The flywheel and belt drive of a punch press are boxed in by a front sheet, a back plate and this part, which closes the side between them. Seen from the front, with the flywheel's axis as datum, the front sheet's outline is an arc of 525 mm radius about that axis and one of 175 mm about the motor's, 350 mm to the left and 873 mm up, joined by straight tangents. A separate curved piece covers the small arc. The depth from the front sheet's inner face to the back plate's rear face is 252 mm. Four M6 threads on the back plate hold the part, 25 mm in front of that rear face, 150 and 720 mm up each tangent from the large arc. The eye by which the guard is hoisted is welded to the part's outside, 700 mm up the right-hand tangent and 110 mm in front of the rear face. The belts sweep a radius of 454 mm, and the guard must stand knocks; 24 a year.

The shape is a strip with one curve, so it is made as one: laser cut flat from 3.04 mm S235 sheet, about 3.8 m long and 252 mm wide, then rolled. One radius, 525 mm outside, runs through 224°. The two flanks of 873 mm stay straight and run tangent into the curve, so there is no sharp bend to set.

The strip ends where the small arc begins, and is welded there to the piece that covers it. Its front edge is welded to the front sheet, which also keeps it in shape. Inside, 68 mm is left to the belts.

Four 6.6 mm holes, 25 mm from the rear edge, take the M6 screws. They lie in the flat flanks, where they are cut before rolling and keep their shape. Front and band can so be taken off together, on a hoist hooked into the eye on the right flank. The finish is paint, put on after welding.

The model, in CadQuery:

```python
"""Guard band. The band round the guard is longer than a sheet, so the nose is a piece of its own"""

from math import asin, cos, degrees, hypot, sin
import cadquery as cq

SHAFT_Z = 2012
MOTOR_X = -350
MOTOR_Z = 2885
CENTRES = hypot(MOTOR_X, MOTOR_Z - SHAFT_Z)
TILT = asin(-MOTOR_X / CENTRES)  # the line of centres, from upright
GUARD_Y, GUARD_BACK_Y, GUARD_R, GUARD_T = -1000, -745, 525, 3.04
NOSE_R, RIM_W = GUARD_R + MOTOR_X, GUARD_BACK_Y - GUARD_Y - GUARD_T
LUG_HOLE = 22
LUG_AT = (150, 720)
SCREW_HOLE, SCREW_LENGTH = 6.6, 10

# The band is drawn with the line of centres upright, open at the nose
x, y = cos(TILT), sin(TILT)
big, small = GUARD_R - GUARD_T, NOSE_R - GUARD_T
band = (
    cq.Workplane("XY")
    .moveTo(-NOSE_R * x, CENTRES + NOSE_R * y)
    .lineTo(-GUARD_R * x, GUARD_R * y)
    .threePointArc((0, -GUARD_R), (GUARD_R * x, GUARD_R * y))
    .lineTo(NOSE_R * x, CENTRES + NOSE_R * y)
    .lineTo(small * x, CENTRES + small * y)
    .lineTo(big * x, big * y)
    .threePointArc((0, -big), (-big * x, big * y))
    .lineTo(-small * x, CENTRES + small * y)
    .close()
    .extrude(RIM_W)
)

# Rim screw holes, square to each flank
flank = cq.Plane(origin=(GUARD_R * x, GUARD_R * y, 0), xDir=(-y, x, 0), normal=(x, y, 0))
holes = (
    cq.Workplane(flank)
    .pushPoints([(along, GUARD_T + LUG_HOLE) for along in LUG_AT])
    .circle(SCREW_HOLE / 2)
    .extrude(-SCREW_LENGTH)
)
band = band.cut(holes).cut(holes.mirror("YZ", (0, 0, 0)))

result = band.rotate((0, 0, 0), (0, 0, 1), degrees(TILT))
```
